An omni wheel has two identical rows, back to back and turned 36 degrees to each other. Design the half of a row that faces the other row. Heights run from the row's mid-plane, where its two halves meet.

- The rows touch at 6.5. The other row's 13 mm rollers reach that plane, 22.5 from the axle, opposite this half's arms.
- Own rollers: five in the mid-plane, 22.5 from the axle, 19.1 long, on 2 x 24 mm pins.
- M2 screws on a 48 mm circle, midway between rollers, reach 4.9. Their nuts (4 across flats, 1.6 high) go in first and must stay put when the half is turned over.
- The mating half has 2 mm pilots, 2.5 long, 6.2 from the axle, a quarter turn from a roller.
- Hub spigot: 11.95 mm, flats 7.95 apart facing the pilots; 0.36 N m, reversing, without rattle.
- Yearly need: 8,000.

Reversing torque in a plastic hub soon turns play into rattle. The bore therefore runs the full 6.5 mm, with flats 8 mm apart, and four small ribs close it to 7.85. They crush by 0.05 each on the spigot and take up the clearance that moulding needs.

It is injection moulded in ABS, with hollows 3.5 mm deep behind the face to keep the walls even.

The arms slope down to 4.7 mm at their tips, so the other row's rollers pass with over 1 mm to spare. Nuts sit 2.2 mm up in hexagonal pockets that open toward the other row. Three ribs grip a full-size nut by 0.15, and a flared mouth guides it in. Small nuts set that figure: ISO 4032 allows 3.82 across flats, which takes 0.09 off the grip at each rib. A grip of 0.1 would leave such a nut 0.01, and it could drop out when the half is turned over; 0.15 leaves it 0.06.

Five 2.4 mm pegs stand in line with the rollers and five 2.7 mm holes in line with the arms. Two such halves back to back interlock only when staggered. Two 2.1 mm holes take the pilots, and half-round grooves bed the pins.

The model, in CadQuery:

```python
"""Wheel inner half. The half that faces the other row: nut pockets in its arms, pegs and holes that stagger the rows."""

import math
import cadquery as cq

WHEEL_D = 58
NUT_M2 = (2, 4, 1.6)
M2_CLEAR = 2.4
EDGE_BREAK = 0.3
ROLLERS, ROW_W, BODY_D = 5, 13, 55
ROLLER_D = 13
ROLLER_R = (WHEEL_D - ROLLER_D) / 2
ARM_ANGLE = 180 / ROLLERS
HUB_FLAT_R, DOME_MID, ARM_TIP, RIM_ROUND, RIM_LAND = 8.3, (17, 5.9), (24.6, 4.7), (26.6, 3.6), 1.5  # the face's profile: radius, height
WINDOW_W, WINDOW_ROOT, WINDOW_CORNER, WINDOW_ROUND = 19.6, 15, 16.9, 1.5
SCOOP_FROM, SCOOP_ROOT, SCOOP_CORNER, WINDOW_BLEND = 3, 11.9, 17.3, 0.5
SCREW_CIRCLE_D = 48
NUT_SEAT_Z = 2.2
NUT_PLAY = 0.1
NUT_CRUSH, NUT_FLARE = 0.15, 15  # three ribs grip a full-size nut by so much, and the smallest by 0.06, under a flared mouth
HUB_BORE, HUB_AF = 12, 8  # two driving flats, a quarter turn from a roller, so that they fit both staggered rows
CRUSH_RIB_D, HUB_RIB_PITCH, HUB_CRUSH = 0.8, 6.4, 0.05  # two ribs on each flat press on the spigot and take up its play
PILOT_D = 2
PILOT_R = 6.2
PILOT_PLAY = 0.1
BODY_WALL, POCKET_FROM, POCKET_TO, POCKET_DEPTH, RIB_W, POCKET_ROUND = 1.4, 8.4, 20.4, 3.5, 1, 0.55
PEG_D, PEG_R, PEG_H, PEG_PLAY = 2.4, 10.5, 1.8, 0.3
PIN_D, PIN_L, PIN_PLAY, PIN_END_PLAY = 2, 24, 0.12, 0.4  # ISO 8734, hardened
DRAFT, BORE_DRAFT = 1, 0.55
SPIGOT_PLAY = 0.05
LEAD_IN = 0.5
SPIGOT_AF = HUB_AF - SPIGOT_PLAY


def polar(radius, angle):
    return radius * math.cos(math.radians(angle)), radius * math.sin(math.radians(angle))


def ring(shape, radius=0, start=0):
    """One copy of a shape for each roller, turned about the wheel's axis."""
    return (
        cq.Workplane("XY")
        .polarArray(radius, start, 360, ROLLERS)
        .eachpoint(lambda loc: shape.moved(loc), True)
    )


def window(root, corner, width, z=0):
    """The outline of one roller's window at height z: open outward along +X, arched toward the hub."""
    outline = (
        cq.Workplane("XY", origin=(0, 0, z))
        .moveTo(corner, width / 2)
        .threePointArc((root, 0), (corner, -width / 2))
        .lineTo(WHEEL_D / 2, -width / 2)
        .lineTo(WHEEL_D / 2, width / 2)
        .close()
    )
    return outline.val().fillet2D(WINDOW_ROUND, outline.vertices("<X").vals())


def wheel_pockets():
    """The five hollows in a wheel half's hidden side, which keep its walls even."""
    surround = window(WINDOW_ROOT, WINDOW_CORNER, WINDOW_W).offset2D(BODY_WALL)[0]
    inner = [polar(POCKET_FROM, angle) for angle in (-ARM_ANGLE, 0, ARM_ANGLE)]
    outer = [polar(POCKET_TO, angle) for angle in (-ARM_ANGLE, 0, ARM_ANGLE)]
    profile = (
        cq.Sketch()
        .segment(inner[0], outer[0])
        .arc(outer[0], outer[1], outer[2])
        .segment(outer[2], inner[2])
        .arc(inner[2], inner[1], inner[0])
        .assemble()
    )
    for angle in (ARM_ANGLE, -ARM_ANGLE):
        profile = (
            profile.face(surround, angle, mode="s")
            .push([polar(POCKET_TO / 2, angle)])
            .rect(POCKET_TO, RIB_W, angle, mode="s")
            .reset()
        )
    pocket = (
        cq.Workplane("XY")
        .placeSketch(profile)
        .extrude(POCKET_DEPTH, taper=DRAFT)
        .edges("not <Z")
        .fillet(POCKET_ROUND)
    )
    return ring(pocket.val(), start=ARM_ANGLE)


def pin_grooves():
    """The beds of the five roller pins, half in each wheel half, with a lead-in all round."""
    wide, long = PIN_D + PIN_PLAY, PIN_L + PIN_END_PLAY
    groove = (
        cq.Workplane("XY", origin=(ROLLER_R, 0, 0))
        .rect(wide + 2 * EDGE_BREAK, long + 2 * EDGE_BREAK)
        .extrude(LEAD_IN, taper=45)
        .union(cq.Workplane("XZ", origin=(ROLLER_R, 0, 0)).cylinder(long, wide / 2))
    )
    return ring(groove.val())


def two_flats(diameter, across, z=0):
    """A circle at height z with flats toward +Y and -Y."""
    r, y = diameter / 2, across / 2
    x = math.sqrt(r**2 - y**2)
    return (
        cq.Workplane("XY", origin=(0, 0, z))
        .moveTo(x, -y)
        .threePointArc((r, 0), (x, y))
        .lineTo(-x, y)
        .threePointArc((-r, 0), (-x, -y))
        .close()
        .val()
    )


def inner_bore():
    """An inner half's bore, true to size under its lead-in and opening toward the parting, less its four crush ribs."""
    top = ROW_W / 2 - EDGE_BREAK
    draft = 2 * top * math.tan(math.radians(BORE_DRAFT))
    crest = SPIGOT_AF / 2 - HUB_CRUSH
    bore = cq.Solid.makeLoft([two_flats(HUB_BORE + draft, HUB_AF + draft), two_flats(HUB_BORE, HUB_AF, top)])
    ribs = (
        cq.Workplane("XY")
        .rarray(HUB_RIB_PITCH, 2 * crest + CRUSH_RIB_D, 2, 2)
        .circle(CRUSH_RIB_D / 2)
        .extrude(top)
    )
    return cq.Workplane(obj=bore).cut(ribs)


def pilot_holes():
    r = (PILOT_D + PILOT_PLAY) / 2
    hole = (
        cq.Workplane("XZ")
        .moveTo(0, 0)
        .lineTo(r + EDGE_BREAK, 0)
        .lineTo(r, EDGE_BREAK)
        .lineTo(r, POCKET_DEPTH)
        .lineTo(0, POCKET_DEPTH)
        .close()
        .revolve(360, (0, 0, 0), (0, 1, 0))
        .val()
    )
    return (
        cq.Workplane("XY")
        .pushPoints([(0, -PILOT_R), (0, PILOT_R)])
        .eachpoint(lambda loc: hole.moved(loc), True)
    )


def nut_pocket():
    """Stands on the nut's seat. The nut is pressed in between three ribs, and stays when the half is turned over."""
    flat, high = (NUT_M2[1] + NUT_PLAY) / 2, NUT_M2[2]
    flared = flat + high * math.tan(math.radians(NUT_FLARE))
    corners = 2 / math.cos(math.radians(30))  # diameter over corners, per radius to a flat
    ribs = (
        cq.Workplane("XY")
        .polarArray(NUT_M2[1] / 2 - NUT_CRUSH + CRUSH_RIB_D / 2, 30, 360, 3)
        .circle(CRUSH_RIB_D / 2)
        .extrude(high)
    )
    flare = (
        cq.Workplane("XY", origin=(0, 0, high))
        .polygon(6, corners * flat)
        .workplane(offset=high)
        .polygon(6, corners * flared)
        .loft(ruled=True)
    )
    return cq.Workplane("XY").polygon(6, corners * flat).extrude(high).cut(ribs).union(flare)


def wheel_half(bore):
    """What both halves of a row share. They part at z = 0; a roller lies on +X."""
    face, rim, lean = ROW_W / 2, BODY_D / 2, math.tan(math.radians(DRAFT))
    sections = [window(root - lean * z, corner - lean * z, WINDOW_W + 2 * lean * z, z) for root, corner, z in
                [(WINDOW_ROOT, WINDOW_CORNER, 0), (WINDOW_ROOT, WINDOW_CORNER, SCOOP_FROM), (SCOOP_ROOT, SCOOP_CORNER, face)]]
    roller_room = cq.Solid.makeLoft(sections, True)
    half = (
        cq.Workplane("XZ")
        .moveTo(HUB_FLAT_R, face)
        .lineTo(0, face)
        .lineTo(0, 0)
        .lineTo(rim, 0)
        .lineTo(rim - 2 * lean * RIM_LAND, RIM_LAND)
        .threePointArc(RIM_ROUND, ARM_TIP)
        .threePointArc(DOME_MID, (HUB_FLAT_R, face))
        .close()
        .revolve(360, (0, 0, 0), (0, 1, 0))
        .cut(ring(roller_room))
    )
    half = half.faces("%REVOLUTION").edges("not %CIRCLE").fillet(WINDOW_BLEND)
    for hollow in (wheel_pockets(), pin_grooves(), bore):
        half = half.cut(hollow)
    screw_hole = cq.Solid.makeCone(M2_CLEAR / 2, M2_CLEAR / 2 + lean * face, face)
    return half.cut(ring(screw_hole, SCREW_CIRCLE_D / 2, ARM_ANGLE))


face = ROW_W / 2
mouth = [two_flats(HUB_BORE + 2 * flare, HUB_AF + 2 * flare, face - EDGE_BREAK + flare) for flare in (0, EDGE_BREAK)]
pocket = nut_pocket().translate((0, 0, NUT_SEAT_Z))
pegs = (
    cq.Workplane("XY", origin=(0, 0, face - PEG_H))
    .polarArray(PEG_R, 0, 360, ROLLERS)
    .circle(PEG_D / 2)
    .extrude(2 * PEG_H)
)
peg_holes = (
    cq.Workplane("XY")
    .polarArray(PEG_R, ARM_ANGLE, 360, ROLLERS)
    .circle((PEG_D + PEG_PLAY) / 2)
    .extrude(ROW_W)
)

half = (
    wheel_half(inner_bore())
    .cut(cq.Workplane(obj=cq.Solid.makeLoft(mouth)))
    .cut(pilot_holes())
    .cut(ring(pocket.val(), SCREW_CIRCLE_D / 2, ARM_ANGLE))
    .union(pegs)
)
half = half.faces(">Z").edges().chamfer(EDGE_BREAK)

result = half.cut(peg_holes)
```
